A router's spindle slide runs up and down on a pair of rods between two plastic walls. One rod is wanted, used twice.

Distances run from the inner face of the lower wall.

- Lower wall: a seat for the rod, 8 mm deep, with a shoulder at its end and a 7.5 mm hole from there on through the wall.
- Upper wall: from 126 to 137 mm, bored right through. The rod must not stand out beyond it.
- The slide, with a ball bushing for a 12 mm shaft, sweeps from 9.5 to 124 mm.
- The rod is put in through the upper wall after the slide is in place, and must then not creep back out.
- A 125 N push acts 52.5 mm ahead of the pair, so each rod sees up to 3.3 N m.
- Service: it must come out again for a new bushing.
- 200 a year.

Ball bushings need a hard, ground surface, so I start from 12 mm hardened shafting. Cut to 145 mm, it fills the 8 mm seat, the 126 mm gap and the 11 mm upper wall, and ends flush. Both ends have a 0.5 mm chamfer to lead them through the bushing and into the seat.

The shoulder stops the rod downward. Upward, a snap ring does it. Only the 2 mm between the slide's limit and the wall is free for one, so the groove is 1.15 mm wide and starts at 124.55 mm. The ring is pushed on from the side once the rod is in, and bears on the wall's inner face after 0.35 mm of play. For a new bushing the ring comes off, and a pin through the lower wall's 7.5 mm hole drives the rod out upward.

The groove leaves a 9 mm core. Even if the full 3.3 N m acted there, the stress would be 3,300 / 71.6 = 46 MPa, which is low for this steel.

The part in CadQuery (millimetres):

```python
"""Plunge rod. Its lower end is z = 0, 8 mm below the lower wall's inner face."""

import cadquery as cq

LEAD_IN = 0.5
ROD_D = 12
PLUNGE_ROD_L = 145
RING_GROOVE_D = 9
RING_GROOVE_W = 1.15
RING_PLAY = 0.3
WALL = 11
RING_Z = PLUNGE_ROD_L - WALL - RING_PLAY - RING_GROOVE_W


def round_bar(d, length):
    return cq.Workplane("XY").circle(d / 2).extrude(length).faces("<Z or >Z").edges().chamfer(LEAD_IN)


bar = round_bar(ROD_D, PLUNGE_ROD_L)
groove = (
    cq.Workplane("XY")
    .workplane(offset=RING_Z)
    .circle(ROD_D)
    .circle(RING_GROOVE_D / 2)
    .extrude(RING_GROOVE_W)
)

result = bar.cut(groove)
```
